This is the parrot you see from the side: the printed profile of a 12.3 g flapping toy, which also carries its electronics. Measure from the wing pivot, x aft, z up, in mm.

- The drive crosses the middle plane from x = -1 to 7.5, with gears down to z = -26.3. Ahead of that, stay below z = -2.5.
- Two cheeks 2.1 apart hold the body at x = 7.5 to 12.5, down to z = -18.2.
- Parts on the tail boom rest on it at z = -12.7. One, centred at x = 86 and 5 long, needs a key seat 1.2 deep.
- The tail's horn reaches forward to x = 98.
- On one flank go a 28 x 17.5 battery cover centred at (33, -24.5) and a 32 x 14 circuit board at (34, -44.2), whose lower edge may overhang slightly.

It takes the landings, on carpet. Mass matters most. 200,000 a year.

A flat sheet of 2 mm foam board gives a full-size profile for little mass, bends on landing, and is printed before it is cut. One stroke of a steel-rule die makes the outline, slot and notch.

The profile is 133 mm long and about 48 mm deep. A slot from x = -2.5 to 7.5 lets the drive through; its floor at z = -28 is 1.7 mm below the gears. About 20 mm of foam remains under it to carry the head, and the slot's corners have 1 mm radii so that a tear does not start there.

Behind the slot the back is straight at z = -12.7, the height of the boom parts, and it fits between the cheeks with 0.1 mm for glue. A notch 5.1 mm long and 1.2 mm deep takes the key.

The belly is deepest under the battery and board, which gives them flat backing. The tail end bulges to about x = 97.3, 0.7 mm short of the horn.

The part in CadQuery (millimetres):

```python
"""Body, drawn flat from the wing pivot: X aft, Y up (the brief's z), Z through the foam, whose middle plane lies at Z = 1."""

import cadquery as cq

CLUSTER_PINION_FACE = 2.2
CRANK_HUB_H = 1
PINION_AHEAD = 1.8
PIN_HEAD_H = 0.4
END_PLAY = 0.1  # at each face
SWEEP_GAP = 0.6  # between a rod and the head of the gear pin that it sweeps over
ROD_T = 1
GLUE_PLAY = 0.1
BOOM_DROP = 11.3
BOOM_SOCKET_W = 2.8
MOTOR_SHAFT_L = 4.5
LUG_FACE = ROD_T / 2 + END_PLAY
CRANK_BOSS_H = CRANK_HUB_H + PIN_HEAD_H + SWEEP_GAP
GEAR_FRONT = LUG_FACE + CRANK_BOSS_H
WHEEL_FRONT = GEAR_FRONT + CLUSTER_PINION_FACE
PINION_FRONT = WHEEL_FRONT - PINION_AHEAD
PLATE_BACK = PINION_FRONT + MOTOR_SHAFT_L
ANCHOR_X = 86
ANCHOR_L = 5
ANCHOR_KEY = 1.2
FOAM_T, FOAM_CORNER_R = 2, 1
HEAD_BACK, GEAR_SLOT_DROP = -2.5, 28
BODY_END = 97
BODY_EDGE = [(HEAD_BACK, -4), (-12, -3.7), (-21, -4.6), (-28, -6.5), (-33.5, -10), (-36, -16), (-33, -24.5), (-27, -29.5), (-21, -33),
             (-16.5, -37), (-11, -43), (-4, -47.5), (6, -50.5), (22, -52), (42, -51), (55, -49), (65, -49), (72, -46.5),
             (79, -40), (87, -32.5), (93.5, -25), (BODY_END, -18)]
BACK_LINE = -BOOM_DROP - BOOM_SOCKET_W / 2  # top edge of the body behind the head

edge = cq.Edge.makeSpline([cq.Vector(x, y) for x, y in [*BODY_EDGE, (BODY_END, BACK_LINE)]])


def corner_centre(u):
    """Centre of a corner arc that touches the body's edge at parameter u."""
    t = edge.tangentAt(u, mode="parameter")
    return edge.positionAt(u, mode="parameter") + cq.Vector(-t.y, t.x) * FOAM_CORNER_R


def touch(outer, inner, beyond):
    """Parameter between outer and inner at which the corner arc also touches the straight side."""
    for _ in range(50):
        middle = (outer + inner) / 2
        if beyond(corner_centre(middle)):
            outer = middle
        else:
            inner = middle
    return (outer + inner) / 2


start, end = edge.paramAt(0), edge.paramAt(1)
reach = 0.05 * (end - start)
u_head = touch(start, start + reach, lambda c: c.x > HEAD_BACK - FOAM_CORNER_R)
u_tail = touch(end, end - reach, lambda c: c.y > BACK_LINE - FOAM_CORNER_R)
head_side = cq.Vector(HEAD_BACK, corner_centre(u_head).y)
tail_side = cq.Vector(corner_centre(u_tail).x, BACK_LINE)

slot = [(PLATE_BACK, BACK_LINE), (PLATE_BACK, -GEAR_SLOT_DROP), (HEAD_BACK, -GEAR_SLOT_DROP)]
straights = cq.Wire.makePolygon([tail_side, *[cq.Vector(x, y) for x, y in slot], head_side])
profile = cq.Wire.assembleEdges([
    cq.Edge.makeTangentArc(head_side, cq.Vector(0, 1), edge.positionAt(u_head, mode="parameter")),
    edge.trim(u_head, u_tail),
    cq.Edge.makeTangentArc(
        edge.positionAt(u_tail, mode="parameter"), edge.tangentAt(u_tail, mode="parameter"), tail_side
    ),
    *straights.Edges(),
])

anchor = (
    cq.Workplane("XY")
    .center(ANCHOR_X, BACK_LINE)
    .rect(ANCHOR_L + GLUE_PLAY, 2 * ANCHOR_KEY)
    .extrude(FOAM_T)
)
body = (
    cq.Workplane("XY")
    .add(profile)
    .toPending()
    .extrude(FOAM_T)
    .edges("|Z")
    .edges(cq.selectors.BoxSelector(
        (HEAD_BACK - 0.1, -GEAR_SLOT_DROP - 0.1, -1), (PLATE_BACK + 0.1, BACK_LINE + 0.1, FOAM_T + 1)
    ))
    .fillet(FOAM_CORNER_R)
    .cut(anchor)
)

result = body
```
